- Carries two cell rows into the aluminium sleeve of a battery module and leads heat from the cells to the sleeve.
- Datum: x from the sleeve's mid-length, y from its centre plane, z from the tops of its two floor beams. The beams are 15 mm wide, at y = ±95.
- Sleeve walls: y = ±146, with ribs on them from z = 11. A connector flange ends at x = -207 and the sleeve at x = 272.5.
- M6 screws come up through the beams at x = -192 and 232, into threaded cross members on top of the tray.
- M6 bolts from above hold the rows down: x = -186 and 226, y = ±49 and ±75.
- Rows: centred on x = 20, y = ±62, undersides at z = 9. Heat pads under them are 342 x 44 mm and 3.5 mm thick when squeezed.
- Steel bands, 16 mm wide, hang down to z = 3.2, 40 mm either side of each row's centreline.
- Block of 29 kg, 25 g shocks; sealed housing.
- 200,000 a year.

At 200,000 a year a progressive die pays, and it can pierce, emboss and fold 1.5 mm galvanised coil in one pass. The coil needs no later coating.

- **Four raised beds.** The bands hang 5.8 mm below the rows' undersides, so a flat tray would need heat pads 7.5 mm thick. Beds embossed 4 mm high rise between the bands and bring that down to 3.5 mm. They are 46 mm wide on top and 54 mm at the foot, which leaves 5 mm to each band.
- **Sides turned up 10 mm.** Folded edges, not cut ones, face the sleeve's walls as the tray slides in, and they stiffen its 456 mm length. At 288 mm wide it has 2 mm of play a side, and the rims end below the ribs.
- **Twelve holes of 8.7 mm.** Eight take clinch nuts for the rows' bolts. The four over the beams let M6 screws pass with 1.35 mm of room all round, since their threads are in the cross members.
- **Left end at x = -204.** It stops 3 mm short of the connector flange.

The part in FreeCAD (millimetres):

```python
"""Module tray. Each row lies on two embossed beds between its bands.

x and y are the brief's; z = 0 lies 19 mm below the tops of the floor beams.
"""

import FreeCAD as App
import Part
from FreeCAD import Vector

SIDES = (-1, 1)
CLINCH = {4: (5.4, 7.9, 2), 6: (8.7, 11, 4)}  # clinch nuts: shank, body, height
SHEET, SHEET_R = 1.5, 2  # the sheet's thickness, and the inner radius of its bends
DEPTH = 298
WALL = 3
BEAM_Y = 95
BEAM_Z = 19
TRAY_SCREWS = [(x, y * BEAM_Y) for x in (-192, 232) for y in SIDES]
CELL_T = 21
ROW_CELLS = 16
END_SHEET_T = 1
SPACER_T = 2
CELL_PITCH = CELL_T + SPACER_T
SPACER_XS = [(k - ROW_CELLS / 2) * CELL_PITCH for k in range(ROW_CELLS + 1)]
ROW_END = SPACER_XS[-1] + END_SHEET_T
ROW_X = 20
ROW_Y = 62
PLATE_BOLT_X = 21
PLATE_BOLT_Y = 13
TRAY_W, TRAY_LEFT, TRAY_RIGHT, TRAY_TOP, TRAY_RIM_Z = DEPTH - 2 * WALL - 4, -204, 252, BEAM_Z + SHEET, BEAM_Z + 10
BED_L = 164
BED_W = 46
BED_R = 8
BED_H = 4
BED_PITCH = 180
BED_SPOTS = [(ROW_X + x * BED_PITCH / 2, y * ROW_Y) for x in SIDES for y in SIDES]


def pad(w, h, r, x, y, z):
    """The outline of a rounded rectangle centred on (x, y, z)."""
    dx, dy = w / 2 - r, h / 2 - r
    centres = [(dx, dy), (-dx, dy), (-dx, -dy), (dx, -dy)]
    arcs = [
        Part.makeCircle(r, Vector(x + cx, y + cy, z), Vector(0, 0, 1), 90 * k, 90 * (k + 1))
        for k, (cx, cy) in enumerate(centres)
    ]
    edges = []
    for arc, following in zip(arcs, arcs[1:] + arcs[:1]):
        edges += [arc, Part.makeLine(arc.Vertexes[-1].Point, following.Vertexes[0].Point)]
    return Part.Wire(edges)


def pierce(sheet, d, spots):
    """Drills holes of diameter d through the floor of the tray."""
    return sheet.cut([Part.makeCylinder(d / 2, SHEET + 2, Vector(x, y, BEAM_Z - 1)) for x, y in spots])


def round_bends(block, r):
    """Rounds the two bottom edges that run along x."""
    box = block.BoundBox
    bends = [e for e in block.Edges if abs(e.BoundBox.ZMax - box.ZMin) < 0.001 and abs(e.Length - box.XLength) < 0.001]
    return block.makeFillet(r, bends)


PLATE_BOLTS = [(ROW_X + end * (ROW_END + PLATE_BOLT_X), row * ROW_Y + y * PLATE_BOLT_Y) for row in SIDES for end in SIDES for y in SIDES]


def tray_pan():
    """A shallow channel that slides in on the beams and is screwed down to them."""
    half = TRAY_W / 2
    length = TRAY_RIGHT - TRAY_LEFT
    height = TRAY_RIM_Z - BEAM_Z
    outside = round_bends(Part.makeBox(length, TRAY_W, height, Vector(TRAY_LEFT, -half, BEAM_Z)), SHEET_R + SHEET)
    # the upper corners of both flanges
    corners = [e for e in outside.Edges if abs(e.CenterOfMass.z - TRAY_RIM_Z) < 0.001 and abs(e.Length - TRAY_W) < 0.001]
    outside = outside.makeFillet(2, corners)
    inside = Part.makeBox(length + 2, TRAY_W - 2 * SHEET, height, Vector(TRAY_LEFT - 1, SHEET - half, TRAY_TOP))
    pan = outside.cut(round_bends(inside, SHEET_R))
    return pierce(pan, CLINCH[6][0], TRAY_SCREWS)


beds = [
    Part.makeLoft(
        [
            pad(BED_L + 2 * BED_H, BED_W + 2 * BED_H, BED_R + BED_H, x, y, TRAY_TOP),
            pad(BED_L, BED_W, BED_R, x, y, TRAY_TOP + BED_H),
        ],
        True,
        True,
    )
    for x, y in BED_SPOTS
]
tray = tray_pan()
tray = tray.fuse(beds).removeSplitter()
tray = tray.cut([bed.translated(Vector(0, 0, -SHEET)) for bed in beds])
tray = pierce(tray, CLINCH[6][0], PLATE_BOLTS)

result = tray.removeSplitter()
Part.show(result)
```
